A vacuum chamber's lid, 6 mm S355 plate resting on a rim 426/414 mm across under 0.13 MPa, has a 212 mm hole in its centre; this part stiffens that hole and carries a clear pane in it, airtight and with a view at least 130 mm across. Measured from the lid's top face, the underside of the pane, 175 mm across, lies 10 mm down on a 160 x 3 mm O-ring, pressed by 2.7 kN of air and 1.7 kN from a rubber cushion under a 5 mm plate, which lies flat on the lid and is held by four M8 x 12 bolts at 90° on a 193 mm circle. The tallest pail ends 75.8 mm below that face, resin vapour fills the space between, and 300 are needed a year.

Without stiffening the lid yields: solid, it would see 1.24 x 0.13 x (210/6)² = 197 MPa, and the hole about doubles that, past 355 MPa. So the seat is a deep ring, 216/154 mm and 16 mm high, cut from plate by laser and then turned. I estimate 90 MPa in it at full vacuum, still to be tested, which S235 bears.

The top 6 mm is a 211.5 mm pilot. The shoulder below it meets the lid's underside and sets the ring flush on top for welding.

The recess is 177 mm across, which leaves the pane room to grow with heat. Vacuum pulls the pane onto the ledge. The groove is 2.3 mm deep, so the 3 mm cord is squeezed 23 %, and its inner wall backs the O-ring against the pull of the vacuum. Ledge and groove are cut after welding, which would distort them.

The M8 holes end blind, with 2 mm of steel under the drill's point, so no bolt opens a leak path.

CAD program (build123d, mm):

```python
"""Window seat. A ring welded into the lid, flush on top: it carries the pane and stiffens the opening against the air's 14 kN."""

from math import radians, tan
from build123d import *

PLATE = 5
LID_T = 6
BOLT_D = 8
BOLT_CIRCLE = 193
WINDOW_BOLTS = [(x * BOLT_CIRCLE / 2, y * BOLT_CIRCLE / 2) for x, y in ((1, 0), (0, 1), (-1, 0), (0, -1))]
PANE_T = 15
RECESS_D = 177
SEAT_D = 216
SEAT_PILOT = 211.5
SEAT_T = 16
SEAT_BORE = 154
SEAT_BREAK = 0.5
RECESS_DEPTH = PANE_T - PLATE
GROOVE_D = 160
GROOVE_W = 4.2
GROOVE_DEPTH = 2.3
SEAT_TAP, SEAT_DRILL, BOLT_CORE = 10, 12, 6.8  # blind M8 holes
UP = (Align.CENTER, Align.CENTER, Align.MIN)
DOWN = (Align.CENTER, Align.CENTER, Align.MAX)


def section(points):
    """Half the section of a round piece, from (radius, z) corners."""
    with BuildSketch(Plane.XZ) as half:
        Polygon(*points, align=None)
    return half.sketch


def point(d, angle=118):
    """Length of a drill's point."""
    return d / 2 / tan(radians(angle / 2))


def drilled(d, depth, angle=118):
    """A blind hole from z = 0 down, ending in the drill's point."""
    with BuildPart() as hole:
        revolve(section([(0, 0), (d / 2, 0), (d / 2, -depth), (0, -depth - point(d, angle))]))
    return hole.part


def ring(d, bore, height):
    with BuildPart() as part:
        Cylinder(d / 2, height, align=UP)
        if bore:
            Hole(bore / 2)
    return part.part


with BuildPart() as seat:
    Cylinder(SEAT_D / 2, SEAT_T, align=DOWN)
    with Locations((0, 0, -LID_T)):
        add(ring(SEAT_D + 1, SEAT_PILOT, LID_T), mode=Mode.SUBTRACT)
    CounterBoreHole(SEAT_BORE / 2, RECESS_D / 2, RECESS_DEPTH)
    chamfer(seat.edges().filter_by(GeomType.CIRCLE).group_by(SortBy.RADIUS)[0].sort_by(Axis.Z)[-1], SEAT_BREAK)
    with Locations((0, 0, -RECESS_DEPTH - GROOVE_DEPTH)):
        add(ring(GROOVE_D + 2 * GROOVE_W, GROOVE_D, GROOVE_DEPTH), mode=Mode.SUBTRACT)
    with Locations(*WINDOW_BOLTS):
        add(drilled(BOLT_CORE, SEAT_DRILL), mode=Mode.SUBTRACT)
        Hole(BOLT_D / 2, SEAT_TAP)

result = seat.part
```
